Our AGV charges by backing against a dock, which presses one sprung contact onto each of two conductors on the vehicle. Design that conductor: two per vehicle, 400 a year.

Datum: centre of its front face.

- The contact's head is 8 mm across. It may land 35 mm off to either side and 2 mm high or low, thousands of times, and carries 30 A.
- The two conductors lie one above the other at a 24 mm pitch. Keep at least 8 mm between them.
- Each sits in an insulating block that can take it up to 14 mm deep, flush with the front.
- Two M5 screws come from behind, 35 mm each side of centre, and reach up to 6 mm in. One of them also clamps the current lead.

The front must stay free of screw heads. Indoor air.

A smooth front means threads from behind, and those set the depth. A 7 mm M5 thread with its drill point goes 9.9 mm in, so a 12 mm bar keeps 2 mm of solid face over it.

The face is 100 × 12 mm. An 8 mm head landing 35 mm off still has 11 mm to the end, and 12 mm of height just allows the 2 mm error up or down. At a 24 mm pitch, 12 mm of insulation remains between the strips.

Brass C360 conducts well enough: 30 A through 144 mm² is 0.2 A/mm². It also mills and taps cleanly from bar. The strip is then tumbled, nickel-plated by 3 µm and gold-plated by 1 µm, to keep the contact face from tarnishing. Without the nickel, zinc and copper from the brass would creep through the gold and tarnish on top of it. How long the gold lasts under the sliding heads has to be tested.

The corners have a 2 mm radius, so an end mill can cut the matching pocket.

The part in CadQuery (millimetres):

```python
"""Contact strip."""

import cadquery as cq

CONTACT_L = 100
CONTACT_W = 12
CONTACT_R = 2
CONTACT_SCREW_X = (-35, 35)
PITCH = {3: 0.5, 4: 0.7, 5: 0.8, 6: 1, 8: 1.25, 10: 1.5}


def tapped(size, depth):
    """A blind thread, drilled two pitches deeper."""
    drill = round(size - PITCH[size] + 0.01, 1)
    drill_depth = depth + 2 * PITCH[size]
    return (
        cq.Workplane("XZ")
        .polyline(
            [
                (0, 0),
                (size / 2, 0),
                (size / 2, depth),
                (drill / 2, depth),
                (drill / 2, drill_depth),
                (0, drill_depth + 0.3 * drill),
            ]
        )
        .close()
        .revolve(360, (0, 0), (0, 1))
    )


part = (
    cq.Workplane("XY")
    .rect(CONTACT_L, CONTACT_W)
    .extrude(-CONTACT_W)
    .edges("|Z")
    .fillet(CONTACT_R)
)
for x in CONTACT_SCREW_X:
    part = part.cut(tapped(5, 7).translate((x, 0, -CONTACT_W)))

result = part
```
